Carries the lever handle that seats a server sled in its enclosure.

- Datum: the pivot's axis, and the underside of the sled's floor; x right, y rearward, z up, in mm.
- Handle hub: radius 7.8, from z 2.1 to 13.4. Its 4 mm pivot pin is tight in the hub and must turn in this part.
- A 3 mm stop pin in the handle, 12.3 behind the pivot when shut, swings 45 degrees toward the left and front. This part must end that swing.
- Steel floor: top at z 1, with openings under both pins. Steel side wall: inside face at x 7.45, with an M3 countersunk hole at y 23.5, z 8.5. Ahead of y 15.5, both are cut away right of x 5.25, up to z 14.8, for the handle's claw.
- A torsion spring's leg bears to the right at y 21, z 2.8.
- Room: behind y 17, x from -16, y to 32, z to 19; under the system board, whose underside is at z 4, x from -26. Ahead of y 17, x from -13, z to 14.7; ahead of y 4, x from -11.
- Loads: 650 N rearward on the pivot; 420 N on the stop pin.
- 40,000 a year.

The pin should be held on both sides of the hub, or 650 N would tilt it. So the bracket has two jaws, at z 1 to 2 and 13.6 to 14.6, with the hub between them. In 1.0 mm galvanised steel each hole carries 325 / (4 × 1) = 81 MPa of bearing pressure.

Both jaws have a window for the stop pin, and its front left corner ends the swing. The pin meets both jaws there, at 420 / (2 × 3 × 1) = 70 MPa.

Behind the jaws the sheet folds into a box, 13 mm long. Its right side lies against the wall, takes the spring's leg, and has a tapped collar for the M3 screw. Its left leg ends in a foot, so the box can be spot-welded to the floor.

It is made in a progressive die. Two holes punched before bending wouldn't line up well enough, so they are punched small, then reamed together to 4.05 mm.

The part in OpenSCAD (millimetres):

```openscad
/*
Pivot bracket. Two jaws that carry the handle's pivot; the stop pin ends the swing in the corner of their windows. About the pivot.
*/

$fn = 96;

WIDTH = 210.9;
T = 1.0;         // sheet steel
BEND_R = 1.0;    // inside radius
OUT = WIDTH / 2;
IN = OUT - T;
COLLAR = 1.1;
CORNER_Z = 14.8;
PIVOT = [97, 9];
SWING = 45;
JAW_FIT = 4.05;
PIVOT_SCREW = [32.5, 8.5];
JAW_Z = 13.6;
LEG_X = -14;
STOP_R = 12.3;
STOP_D = 3;

eps = 0.01;

web = IN - PIVOT[0] - T / 2;
left = LEG_X + 2;
web_in = web - T / 2;
web_out = web + T / 2;
leg_in = LEG_X + T / 2;
leg_out = LEG_X - T / 2;
foot = LEG_X - 11;
screw_y = PIVOT_SCREW[0] - PIVOT[1];
screw_z = PIVOT_SCREW[1];

// Points of a quarter arc, from angle a to angle b
function arc(centre, r, a, b) =
    let (n = $fn / 4)
    [for (i = [0 : n]) let (t = a + (b - a) * i / n) centre + r * [cos(t), sin(t)]];

// What the stop pin sweeps, about the pivot; its front left corner ends the swing.
module stop_window() {
    r = STOP_D / 2;
    x0 = -STOP_R * sin(SWING) - r;
    x1 = r + 0.7;
    y0 = STOP_R * cos(SWING) - r;
    y1 = STOP_R + r + 0.4;
    linear_extrude(CORNER_Z)
        translate([x0 + r, y0 + r])
            offset(r = r)
                square([x1 - x0 - 2 * r, y1 - y0 - 2 * r]);
}

// Bent sheet
module strip() {
    outer_r = BEND_R + T;
    low_z = 2 * T + BEND_R;
    high_z = JAW_Z - BEND_R;

    // Bend centres
    web_low = [web_in - BEND_R, low_z];
    web_high = [web_in - BEND_R, high_z];
    leg_high = [leg_in + BEND_R, high_z];
    leg_low = [leg_out - BEND_R, low_z];

    translate([0, 30, 0])
        rotate([90, 0, 0])
            linear_extrude(13)
                polygon(concat(
                    [[left, T]],
                    arc(web_low, outer_r, -90, 0),
                    arc(web_high, outer_r, 0, 90),
                    arc(leg_high, outer_r, 90, 180),
                    arc(leg_low, BEND_R, 0, -90),
                    [[foot, 2 * T], [foot, T]],
                    arc(leg_low, outer_r, -90, 0),
                    arc(leg_high, BEND_R, 180, 90),
                    arc(web_high, BEND_R, 90, 0),
                    arc(web_low, BEND_R, 0, -90),
                    [[left, 2 * T]]
                ));
}

module jaw() {
    corner_r = 7.9;
    linear_extrude(T)
        polygon(concat(
            [[-7.3, -8]],
            arc([8 - corner_r, -8 + corner_r], corner_r, -90, 0),
            [
                [8, 14], [web - 2.7, 14], [web - 2.7, 17 + eps],
                [left, 17 + eps], [left, 4.2], [-7.3, 4.2]
            ]
        ));
}

module pivot_hole() {
    cylinder(d = JAW_FIT, h = CORNER_Z);
}

// An extruded collar, tapped M3
module collar() {
    translate([web_in - COLLAR, screw_y, screw_z])
        rotate([0, 90, 0])
            cylinder(d = 3 + T, h = COLLAR + eps);
}

module thread() {
    translate([web_in - COLLAR - eps, screw_y, screw_z])
        rotate([0, 90, 0])
            cylinder(d = 3, h = T + COLLAR + 2 * eps);
}

difference() {
    union() {
        strip();
        for (z = [T, JAW_Z])
            translate([0, 0, z])
                jaw();
        collar();
    }
    pivot_hole();
    stop_window();
    thread();
}
```
